- Job: one of four feet under a stage light of about 7 kg. It must not slip or scratch a stage floor.
- Datum: the underside of the light's sheet floor, which must stand 17 mm above the ground. A bracket beside the feet hangs 15 mm below the datum.
- Mates with: an M4 clinch nut, pressed into the 2 mm sheet floor from above, square to it. A 9 mm washer, 0.8 mm thick, goes under the screw's head.
- Room: the light's outer edge passes 16.2 mm from the screw's axis, the edge of the sheet floor 12.4 mm. Between them is the lower edge of the plastic shell, level with the datum.
- Load: 17 N at rest, up to about 90 N when someone leans on the light.
- Use: indoors, carried and set down often.
- Quantity: 8,000 a year.

The foot has to grip, spare the floor and keep metal off the ground, so I mould it in rubber as one piece.

It is 17 mm high, which leaves the bracket 2 mm of air. The top is 30 mm across, just inside the light's edge, and spreads the load on the sheet. On the outer side it reaches up to 2.6 mm past the sheet, under the shell's edge, which takes only a small share. It tapers to 21 mm at the ground, and the slope lets it leave the mould easily.

A recess of 12 to 13 mm from below takes the washer and the screw's head. It ends 5 mm under the sheet, so the screw clamps 5 mm of rubber and its head stays about 8 mm above the ground. The hole is 4.5 mm.

The outer lower edge is rounded by 2 mm. That leaves a ring from 13 to 18 mm across on the ground, about 120 mm², so 90 N presses with about 0.8 MPa. Over its whole height the foot averages some 370 mm². In rubber of 60 Shore A, with a modulus of about 3.6 MPa, 90 N then squeezes the 17 mm by about 1.2 mm and leaves the bracket 0.8 mm of air. The rubber must be no softer than that.

The part in FreeCAD (millimetres):

```python
"""Foot. Rubber cone, hollow round its screw. z = 0 is the ground; the datum, the underside of the sheet floor, is at z = FOOT_H."""

import FreeCAD as App
import Part
from FreeCAD import Vector

FOOT_H = 17
FOOT_TOP_D = 30
FOOT_TIP_D = 21
FOOT_SEAT = 5


def turned(profile, axis=Vector(0, 0, 1)):
    """A profile of (radius, height) revolved about Z, or of (x, radius) about X."""
    points = [Vector(x, 0, z) for x, z in profile]
    face = Part.Face(Part.makePolygon(points + points[:1]))
    return face.revolve(Vector(0, 0, 0), axis, 360)


foot = turned([(2.25, FOOT_H), (FOOT_TOP_D / 2, FOOT_H), (FOOT_TIP_D / 2, 0), (6.5, 0), (6, FOOT_H - FOOT_SEAT), (2.25, FOOT_H - FOOT_SEAT)])
tip_edges = [
    e for e in foot.Edges
    if isinstance(e.Curve, Part.Circle)
    and abs(e.Curve.Center.z) < 1e-6
    and abs(e.Curve.Radius - FOOT_TIP_D / 2) < 1e-6
]
foot = foot.makeFillet(2, tip_edges)

result = foot
Part.show(result)
```
